- Passes a toaster's lift spring and damper on to the lever arm, yet lets the arm be raised a further 20 mm by hand.
- Datum: the axis of a fixed upright 5 mm rod; x away from the chamber wall, y to the side; depths below a fixed flange that stops this part at rest.
- It travels 55 mm down the rod.
- Lift spring: 13 mm wide, axis at x 0, y 16.7, lower hook at depth 103.7; pulls up with 7 to 14 N.
- Damper: 3 mm neck, 1.25 mm long between collars, at x 12.5, y 25.8, its upper end at depth 26.2; 4 N. It is put in from +x.
- Lever arm: two ears on the same rod, 12 mm wide. The lower one's underside is at depth 98.7 and reaches y 9.3; raised, its bush comes to depth 76.2. The upper one's bush begins at depth 25.2. Both ears are bent from an upright plate whose face is at y -7.5.
- Warm, some crumbs. Yearly need: 100,000.

The arm must be pushed up by this part but be free to leave it upward. So the slider is an upright plate with a window, and the arm's lower ear rests on the sill. The hand presses the ear on the sill on the way down, and lifts it off for the extra 20 mm.

It is stamped from 1.2 mm galvanised steel and tumbled. Two ears with 5.3 mm holes run on the rod in grease. They lie between the arm's ears, 48 mm apart, so the offset spring loads each with only 14 x 8.6 / 48 = 2.5 N.

A narrow leg reaches up to the flange as the stop. At the bottom a 7 mm wide plate is bent out for the spring, with two notches that leave a 3 mm neck for the hook. Its root sees 14 x 6.8 / 1.68 = 57 MPa.

At the top, a second plate has a fork 3.2 mm wide, open toward +x, into which the damper's neck slides.

The part in CadQuery (millimetres):

```python
"""Spring slider. Takes the lift spring and the damper, and stops under the chamber wall's flange; the lever arm rests on it and can be raised further.
It runs on the rod in high-temperature grease.
Here x counts from the chamber wall's inner face, y from the toaster's middle and z up from the table:
the rod's axis is at x 25.5, y 8.5, and the flange's underside at z 178.7."""

import math

import cadquery as cq

WALL = 0.8
FRAME_Z = 179.5
EXTRA = 20
ARM_T = 2
EAR_Z = (80, 156)
EAR_W = 12
ROD_AT = (25.5, 8.5)
ROD_D = 5
SPRING_AT, HOOK_Z, HOOK_PITCH, HOOK_D = (ROD_AT[0], 25.2), 75, 7, 4
WEB_Y, SLIDER_W, SLIDER_T, SLIDER_Z = 16, 22, 1.2, EAR_Z[1] - ARM_T - 1.5
DAMPER_AT = (38, 34.3)
PLUNGER_D = 3
FORK_BACK, FORK_L = 4, 8  # the slider's fork, from the plunger's axis to its back and to its mouth
SIDES = (-1, 1)
Y = cq.Vector(0, 1, 0)
Z = cq.Vector(0, 0, 1)


def flange(at, out, fold, width, length, t):
    """A bend and its flat leg. at is the middle of the edge, on the face that the leg folds toward."""
    r, s = t, math.sqrt(0.5)
    return (
        cq.Workplane(cq.Plane(origin=at, xDir=out, normal=out.cross(fold)))
        .moveTo(0, 0)
        .threePointArc((r * s, r - r * s), (r, r))
        .lineTo(r, r + length)
        .lineTo(r + t, r + length)
        .lineTo(r + t, r)
        .threePointArc(((r + t) * s, r - (r + t) * s), (0, -t))
        .close()
        .extrude(width / 2, both=True)
    )


bend, x, window = 2 * SLIDER_T, ROD_AT[0], EAR_W + 3
low, high, foot = EAR_Z[0] + ARM_T + EXTRA + 1.5 + bend, SLIDER_Z - bend, HOOK_Z + SLIDER_T
x0, x1, wing = x - SLIDER_W / 2, x + SLIDER_W / 2, DAMPER_AT[0] + FORK_L

slider = (
    cq.Workplane("XZ", origin=(0, WEB_Y, 0))
    .polyline([(x0, foot), (x1, foot), (x1, high - 20), (wing, high - 10), (wing, high), (x - window / 2, high), (x - window / 2, FRAME_Z - WALL), (x0, FRAME_Z - WALL)])
    .close()
    .moveTo(x, (EAR_Z[0] + low) / 2)  # the lower ear is cut from this window
    .rect(window, low - EAR_Z[0])
    .extrude(-SLIDER_T)
)
for z, out in ((low, -Z), (high, Z)):
    slider = slider.union(flange((x, WEB_Y, z), out, -Y, EAR_W, WEB_Y - SLIDER_T - 1.5 * ARM_T - 0.3, SLIDER_T))
slider = slider.union(flange((x, WEB_Y + SLIDER_T, foot), -Z, Y, HOOK_PITCH, SPRING_AT[1] + 3.5 - WEB_Y - bend, SLIDER_T))
slider = slider.union(flange((wing - (FORK_BACK + FORK_L) / 2, WEB_Y + SLIDER_T, high), Z, Y, FORK_BACK + FORK_L, DAMPER_AT[1] + 4 - WEB_Y - bend, SLIDER_T))

rod = cq.Workplane(origin=(*ROD_AT, EAR_Z[0])).circle(ROD_D / 2 + 0.15).extrude(EAR_Z[1] - EAR_Z[0])
# the spring's hook hangs on the neck between these notches
notches = (
    cq.Workplane(origin=(*SPRING_AT, HOOK_Z))
    .pushPoints([(s * HOOK_PITCH / 2, 0) for s in SIDES])
    .circle(HOOK_D / 2)
    .extrude(2, both=True)
)
# the plunger's neck slides into this fork, and its tube keeps it there
fork = cq.Workplane(origin=(*DAMPER_AT, SLIDER_Z))
neck = fork.circle(PLUNGER_D / 2 + 0.1).extrude(2, both=True)
mouth = fork.box(FORK_L, PLUNGER_D + 0.2, 4, centered=(False, True, True))

result = slider.cut(rod).cut(notches).cut(neck).cut(mouth)
```
